Mains-fed copper wire must be kept off the steel of a fan motor's stator. Each of the core's 24 slots needs its own lining, so the yearly number is 480,000.

Taking the motor's axis as datum, a slot has a round bottom of 2.8 mm radius centred at 35.5 mm. From there its sides spread at 7.5° each to a width of 7.9 mm at 44 mm radius, where the slot narrows to its mouth. The core is 56 mm long with square, stamped edges. Up to 90 wires of 0.6 mm are drawn in through the mouth, then a separate wedge closes the top and laps the lining by 4 mm. Beyond the core the coils turn sideways, and the surface path from copper to steel there must be at least 2.5 mm. The winding is varnished and may reach 155 °C.

At 155 °C, with wire dragged across it, the lining has to be tough as well as insulating. Aramid paper 0.25 mm thick does this and takes little from the slot. It is cut flat on a steel-rule die, which is cheap at 480,000 a year, and folded hot to a U.

The U follows the slot's round bottom and both sides, so the wires get all the room that is left. It stays open at the top for the coils to enter, and its legs run right up to 44 mm radius, which gives the wedge its full 4 mm lap.

The liner is 62 mm long and stands 3 mm out of each end of the 56 mm core. Those cuffs keep the turning coils off the sharp stamped edges and give a 3 mm surface path, above the 2.5 mm asked for. The section is the same all along, so one fold makes it.

The model, in build123d:

```python
"""Slot liner."""

from math import cos, radians, sin, tan
from build123d import *

STACK = 56
SLOTS = 24
SLOT_AT = 35.5
SLOT_R = 2.8
SLOT_TOP = 44
LINER_T, CUFF = 0.25, 3  # liners and wedges stand so far out of the core
HALF_SLOT = 180 / SLOTS


def polar(r, angle):
    return r * cos(radians(angle)), r * sin(radians(angle))


def slot_outline(inset, top):
    """A round-bottomed stator slot between parallel teeth."""
    r = SLOT_R - inset
    x, y = polar(r, 90 + HALF_SLOT)
    half = y + (top - SLOT_AT - x) * tan(radians(HALF_SLOT))
    with BuildSketch() as slot:
        with BuildLine():
            ThreePointArc((SLOT_AT + x, y), (SLOT_AT - r, 0), (SLOT_AT + x, -y))
            Polyline((SLOT_AT + x, -y), (top, -half), (top, half), (SLOT_AT + x, y))
        make_face()
    return slot.sketch


with BuildPart() as liner:
    with BuildSketch(Plane.XY.offset(-CUFF)):
        add(slot_outline(0, SLOT_TOP))
        add(slot_outline(LINER_T, SLOT_TOP), mode=Mode.SUBTRACT)
    extrude(amount=STACK + 2 * CUFF)

result = liner.part
```
